- Carries a satellite antenna of about 0.35 kg above a field robot.
- It stands in a socket below and carries another above. Both have a 20.1 mm bore, 25 mm deep, and their mouths are 95 mm apart.
- An M4 set screw in each socket presses on its side.
- On one of the two, a console with a 20.4 mm bore slips over the first 47 mm above the lower mouth. Its own M4 set screw presses on the mast 10 mm above that mouth.
- A hand or a stalk may push the antenna with 50 N, 172 mm above the lower mouth.
- Number a year: two. Outdoors all season.

The sockets settle the outside at 20 mm and the length at 95 + 2 x 25 = 145 mm. What is left to choose is the wall and the metal.

I take drawn 6061-T6 tube, sawn to length, with a 2 mm wall. The push gives 50 x 172 = 8.6 N m at the lower mouth. On a section modulus of 464 mm³ that is 19 MPa, far below yield.

A 1 mm wall would also carry the load, at 32 MPa. The thicker wall is there to back the set screws' tips, which would dent a thin tube and make it stick in its socket.

The tube has no holes, so it can be turned to any angle before the screws are tightened. Aluminium needs no paint outdoors.

CAD program (CadQuery, mm):

```python
"""Mast. Its lower end is at z = 0, so the lower socket's mouth is at z = 25."""

import cadquery as cq

CELL = 20
UPPER_Z = 280
UPPER_TOP = UPPER_Z + CELL
BASE_T = 15
BASE_TOP = UPPER_TOP + BASE_T
FOOT_H = 70
MAST_D = 20
MAST_WALL = 2
SOCKET_DEEP = 25
MAST_Z = BASE_TOP + FOOT_H - SOCKET_DEEP
ADAPTER_Z = 480
MAST_L = ADAPTER_Z + SOCKET_DEEP - MAST_Z

mast = (
    cq.Workplane("XY")
    .circle(MAST_D / 2)
    .circle(MAST_D / 2 - MAST_WALL)
    .extrude(MAST_L)
)

result = mast
```
